This piece closes the bottom of a robot hand's wrist and lets the hand come off its arm adapter, on which it sits; heights are from the adapter's top face, which has a 10 mm centre hole, four M2.5 threads on a 15 mm circle at 0°, 90°, 180° and 270°, a slot for a 4 mm dowel at 12.5 mm radius and 0°, and four M4 bolts on a 25 mm circle at 45° to these, whose heads end 1.2 mm down and must stay captive yet take a 2.5 mm hexagon key. The hand's collar, 38 mm outside with a 32 mm bore 10.8 mm deep, has its rim at 3.2 mm, five M3 screws pointing inward at 8.5 mm height and -90°, -30°, 30°, 150° and 210°, and an 8 mm connector at 90° and 9.5 mm height that reaches in to 14 mm radius. It passes on 9 N m, and 300 are needed yearly.

The collar slides over this plug, so I make it a turned 6061 cup with a 38 mm flange below.

- The spigot is 31.97 mm in the 32 mm bore and 10.3 mm long, so it takes the bending moment, and the five M3 screws mainly hold the collar on.
- The wall is 3.2 mm thick, which gives the M3 threads about six turns.
- A 9 mm notch clears the connector.
- A boss 2 mm long centres the plug in the adapter, and a pressed dowel sets its angle.

Recesses 8 mm wide and 2 mm deep lie over the M4 heads. With the 1.2 mm below, the bolts can back out 3.2 mm but can't fall out. Their 4 mm of thread then pushes the adapter off the arm over the last 0.8 mm. Holes of 3 mm let the key through and run up the cup's wall as grooves.

The part in FreeCAD (millimetres):

```python
"""Wrist plug. Holds the flange bolts captive in the adapter; a key reaches them through its holes.
The adapter's top face lies at z = 12 here, so each z is 12 more than the brief's height."""

import math
import FreeCAD as App
import Part
from FreeCAD import Vector

PRESS = -0.01
RUN = 0.03
LEAD_IN = 0.3
CLEAR = {1.6: 1.8, 2: 2.2, 2.5: 2.7, 3: 3.2, 4: 4.5}
COLLAR_D = 38
COLLAR_Z = 15.2
COLLAR_BORE = 32
COLLAR_SCREW_Z = 20.5
COLLAR_SCREW_ANGLES = (-90, -30, 30, 150, 210)
PLUG_Z = 21.5
WRIST_BORE, WRIST_FLOOR, WRIST_TOP, WRIST_NOTCH, WRIST_PILOT, WRIST_CIRCLE = 25.6, 3.2, 25.5, 9, 10, 15
ADAPTER_H = 12
FLANGE_CIRCLE = 25
FLANGE_DOWEL = 4
FLANGE_HEAD = 8
FLANGE_BOLTS, KEY_HOLE, BOLT_RETREAT = range(45, 360, 90), 3, 2
Z = Vector(0, 0, 1)


def turned(radius, angle, z=0):
    a = math.radians(angle)
    return Vector(radius * math.cos(a), radius * math.sin(a), z)


def spin(profile):
    """Revolves corners (radius, z) about the z axis."""
    points = [Vector(r, 0, z) for r, z in profile]
    face = Part.Face(Part.makePolygon(points + points[:1]))
    return face.revolve(Vector(0, 0, 0), Z, 360)


def hole(at, way, d, depth):
    """A hole from a face."""
    return Part.makeCylinder(d / 2, depth, at, way)


floor, spigot, pilot = ADAPTER_H + WRIST_FLOOR, COLLAR_BORE / 2 - RUN / 2, WRIST_PILOT / 2 - RUN / 2
part = spin([
    (0, ADAPTER_H - 2), (pilot - LEAD_IN, ADAPTER_H - 2), (pilot, ADAPTER_H - 2 + LEAD_IN), (pilot, ADAPTER_H),
    (COLLAR_D / 2 - 0.3, ADAPTER_H), (COLLAR_D / 2, ADAPTER_H + 0.3),
    (COLLAR_D / 2, COLLAR_Z - 0.3), (COLLAR_D / 2 - 0.3, COLLAR_Z),
    (spigot, COLLAR_Z), (spigot, WRIST_TOP - 0.5), (spigot - 0.5, WRIST_TOP),
    (WRIST_BORE / 2, WRIST_TOP), (WRIST_BORE / 2, floor), (0, floor),
])

notch_z = PLUG_Z - WRIST_NOTCH / 2
cuts = [Part.makeBox(WRIST_NOTCH, COLLAR_D - 8, WRIST_TOP - notch_z, Vector(-WRIST_NOTCH / 2, 8, notch_z))]
for angle in range(0, 360, 90):
    cuts.append(hole(turned(WRIST_CIRCLE / 2, angle, floor), -Z, CLEAR[2.5], WRIST_FLOOR))
for angle in COLLAR_SCREW_ANGLES:
    cuts.append(hole(turned(COLLAR_BORE / 2, angle, COLLAR_SCREW_Z), turned(-1, angle), 3, 5))
for angle in FLANGE_BOLTS:
    at = turned(FLANGE_CIRCLE / 2, angle, ADAPTER_H)
    cuts.append(hole(at, Z, FLANGE_HEAD, BOLT_RETREAT))
    cuts.append(hole(at, Z, KEY_HOLE, WRIST_TOP - ADAPTER_H))

dowel, at = FLANGE_DOWEL + PRESS, Vector(FLANGE_CIRCLE / 2, 0, ADAPTER_H)
cuts.append(hole(at, Z, dowel, WRIST_TOP - ADAPTER_H))
cuts.append(Part.makeCone(dowel / 2 + LEAD_IN, dowel / 2, LEAD_IN, at, Z))

for tool in cuts:
    part = part.cut(tool)

result = part
Part.show(result)
```
